- Removable rear top of a robot's head; it gives access to a board and cables.
- Datum: tilt axis plane and neck axis, y to the rear; z = 0 on the flat joint with the head shell.
- The joint runs from a step at y = -78 to the head's tail at y = 118. The cap continues the shell's smooth lens shape: 226 mm wide at the joint, 55 mm high.
- M3 screws come up through the shell at (±92, -52) and (±72, 38). No screw may show from above.
- Cables inside reach z = 44 near the middle.
- Small servos carry the head, so weight counts. It meets hands and cleaning cloths.
- White gloss, matching the shell. 60 a year.

A formed sheet could follow this shape, but it would have no bosses for the hidden screws. I sinter the cap in PA12, which gives skin and bosses in one piece without a tool, then fill and paint it gloss white to match the shell.

The wall is 2.2 mm at the crown and the rim and about 2 mm on the shoulders between them, thin to spare the servos, and the double curve stiffens it against a hand. It leaves room over the cable loop.

Four 9 mm bosses hang from the skin down to the joint. Each has a 4 mm hole, 9 mm deep, for a melted-in M3 insert, because screws that are undone for service would soon wear out threads in nylon.

The cap rests flat on the shell. At the front step it stands back 0.3 mm, so that paint and print scatter can't hold it off its seat.

The part in CadQuery (millimetres):

```python
"""Head cap. x and y are the brief's; z counts from the floor under the robot, so the joint lies at z = 985."""

import math
import cadquery as cq

HEAD_Z, NOSE_Y, HEAD_WALL, HEAD_FULLNESS = 980, -145, 2.2, 1.75
HEAD_ROWS = [  # from the nose, half width, above, below
    (0, 42, 20, 20), (20, 73, 37, 35), (45, 97, 50, 46), (75, 111, 58, 51), (110, 114, 60, 52), (150, 106, 54, 49),
    (190, 91, 45, 43), (225, 70, 35, 34), (250, 44, 22, 22), (261, 20, 10, 10), (264, 4, 2, 2)]
CAP_Y, CAP_Z, CAP_SCREWS = -78, HEAD_Z + 5, [(x * s, y) for x, y in ((92, -52), (72, 38)) for s in (-1, 1)]


def pins(z, d, height):
    """Cylinders that rise from z at the cap's screws."""
    return cq.Workplane("XY", origin=(0, 0, z)).pushPoints(CAP_SCREWS).circle(d / 2).extrude(height)


def head_body(inset=0):
    """The head as a solid: lens-shaped sections from the flat nose to the tail."""
    rows = HEAD_ROWS
    if inset:
        rows = []
        for before, row, after in zip(HEAD_ROWS[:1] + HEAD_ROWS, HEAD_ROWS[:-2], HEAD_ROWS[1:]):
            slopes = [(b - a) / (after[0] - before[0]) for a, b in zip(before[1:], after[1:])]
            rows.append((row[0], *(size - inset * math.hypot(1, slope) for size, slope in zip(row[1:], slopes))))
        rows[0] = (inset, *(a + (b - a) * inset / rows[1][0] for a, b in zip(rows[0][1:], rows[1][1:])))
        rows.append((HEAD_ROWS[-1][0] - 2.5 * inset, 18, 9, 9))
    full = lambda v: math.copysign(abs(v) ** (2 / HEAD_FULLNESS), v)
    sections = []
    for s, half, above, below in rows:
        turns = [k * math.pi / 10 for k in range(20)]
        points = [
            cq.Vector(
                half * full(round(math.sin(t), 9)),
                NOSE_Y + s,
                HEAD_Z - (below if math.cos(t) > 0 else above) * full(round(math.cos(t), 9)),
            )
            for t in turns
        ]
        edge = cq.Edge.makeSpline(points, periodic=True, parameters=list(range(21)))
        sections.append(cq.Wire.assembleEdges([edge]))
    return cq.Workplane(obj=cq.Solid.makeLoft(sections))


def cap_room(gap):
    return cq.Workplane("XY", origin=(0, CAP_Y + gap, CAP_Z)).box(300, 300, 100, centered=(True, False, False))


hollow = head_body(HEAD_WALL).cut(pins(CAP_Z - 1, 9, 60))  # bosses
cap = (
    head_body()
    .cut(hollow)
    .intersect(cap_room(0.3))
    .cut(pins(CAP_Z, 4, 9))
)

result = cap
```
